- Holds the two bearings of a mixer's upright crankshaft, which turns at up to 3,000 rpm.
- Heights are from the top face of the chassis, a 6 mm aluminium plate. On the shaft's axis it has a 48.3 mm hole, and round that four 6.6 mm holes on a 62 mm circle, for M6 screws from below.
- Lower bearing: 6203, 17 x 40 x 12 mm, from -9 to +3. It fixes the shaft's height.
- Upper bearing: 6204, 20 x 47 x 14 mm, from 16 to 30.
- The crank pin is pushed sideways with 360 N at height 70.5, and this load turns with the shaft. The upper bearing carries 360 x 73.5 / 26 = 1.0 kN, an estimated 1.4 kN at full speed.
- Room: a weight sweeps round at height 32, a pulley's rim reaches up to -16 and its 24 mm hub up to the lower bearing's inner ring at -9, and the motor begins 57 mm from the axis.
- The bearings run warm, in rooms up to 40 °C.
- One per mixer, 1,000 a year.

Because the load travels round the outer rings, a loose ring would creep in its seat. Both are pressed in, with seats about 0.02 mm under the rings' size. The block is steel: aluminium 40 K warmer would grow 47 x 0.0000116 x 40 = 0.022 mm more than the ring and let go. A free-cutting grade suits a turned part with this much boring.

All bores open from the top, so both seats are cut in one chucking and share an axis. The 6203 drops through a 40.3 mm bore to its seat, and is held between a 2 mm lip and a circlip. The 6204's seat is 0.5 mm deeper than the ring needs, so only one bearing sets the shaft's height.

A 48 mm nose centres the block in the chassis and carries the lower bearing partly below the plate, which keeps the block low. The 74 mm body gives the four M6 threads 3 mm of metal outside. They are tapped 12 mm deep.

The model, in CadQuery:

```python
"""Bearing block. Its nose hangs through the chassis; z = 0 is the nose's lower end, 11 mm below the chassis's top face. Constants in _Z and _TOP are heights above the bench under the mixer. The load runs round the outer rings, so it is of steel and grips them when warm."""

from math import cos, radians, sin
import cadquery as cq

PITCH = {3: 0.5, 4: 0.7, 5: 0.8, 6: 1, 10: 1.5}  # ISO coarse threads
EDGE = 0.5  # chamfer on turned pieces
FOOT_H = 10
BASE_T = 6
DECK = FOOT_H + BASE_T
CHASSIS_T = 6
STAND_H = 35
PULLEY_H = 21
LOWER_BEARING = (17, 40, 12)
UPPER_BEARING = (20, 47, 14)
SEAT_FIT = 0.02
UPPER_Z = 73
FLOAT = 0.5
BLOCK_D, BLOCK_NOSE_D, BLOCK_LIP_D, BLOCK_LIP, BLOCK_PCD, BLOCK_TAP, BLOCK_PLAY = 74, 48, 35, 2, 62, 12, 0.3
CLIP_D = 42.5
CLIP_GROOVE = 1.85
TRIM_T = 5
TRIM_Z = 22
CHASSIS_Z = DECK + STAND_H
CHASSIS_TOP = CHASSIS_Z + CHASSIS_T
PULLEY_Z = TRIM_Z + TRIM_T
LOWER_Z = PULLEY_Z + PULLEY_H
CLIP_Z = LOWER_Z + LOWER_BEARING[2]
BLOCK_Z, BLOCK_TOP = LOWER_Z - BLOCK_LIP, UPPER_Z + UPPER_BEARING[2]


def ring_of(pcd, count, start=0):
    return [(pcd / 2 * cos(a := radians(start + 360 * k / count)), pcd / 2 * sin(a)) for k in range(count)]


BLOCK_SCREWS = ring_of(BLOCK_PCD, 4, 45)
BLOCK_BORES = [(d, z - BLOCK_Z) for d, z in (
    (UPPER_BEARING[1] - SEAT_FIT, UPPER_Z - FLOAT), (LOWER_BEARING[1] + BLOCK_PLAY, CLIP_Z), (LOWER_BEARING[1] - SEAT_FIT, LOWER_Z), (BLOCK_LIP_D, BLOCK_Z))]


def drill_depth(size, depth):
    return depth + 2 * PITCH[size]


def blind_thread(size, depth):
    """The room of a blind tapped hole, from z = 0 down."""
    core, floor = (size - PITCH[size]) / 2, drill_depth(size, depth)
    return (
        cq.Workplane("XZ")
        .polyline([(0, 0), (0, -floor - 0.6 * core), (core, -floor), (core, -depth), (size / 2, -depth), (size / 2, 0)])
        .close()
        .revolve(360, (0, 0, 0), (0, 1, 0))
    )


height, nose = BLOCK_TOP - BLOCK_Z, CHASSIS_TOP - BLOCK_Z
block = (
    cq.Workplane("XY")
    .circle(BLOCK_NOSE_D / 2)
    .extrude(nose)
    .faces(">Z")
    .workplane()
    .circle(BLOCK_D / 2)
    .extrude(height - nose)
    .faces("<Z")
    .edges()
    .chamfer(EDGE)
)
for d, floor in BLOCK_BORES:  # seats of bearings 6204 and 6203
    block = block.cut(cq.Workplane("XY", origin=(0, 0, floor)).circle(d / 2).extrude(height - floor))
block = block.faces(">Z").edges().chamfer(EDGE)

clip_groove = cq.Workplane("XY", origin=(0, 0, CLIP_Z - BLOCK_Z)).circle(CLIP_D / 2).extrude(CLIP_GROOVE)
thread = blind_thread(6, BLOCK_TAP).rotate((0, 0, 0), (1, 0, 0), 180).val()
threads = (
    cq.Workplane("XY", origin=(0, 0, nose))
    .pushPoints(BLOCK_SCREWS)
    .eachpoint(lambda loc: thread.moved(loc))
)

result = block.cut(clip_groove).cut(threads)
```
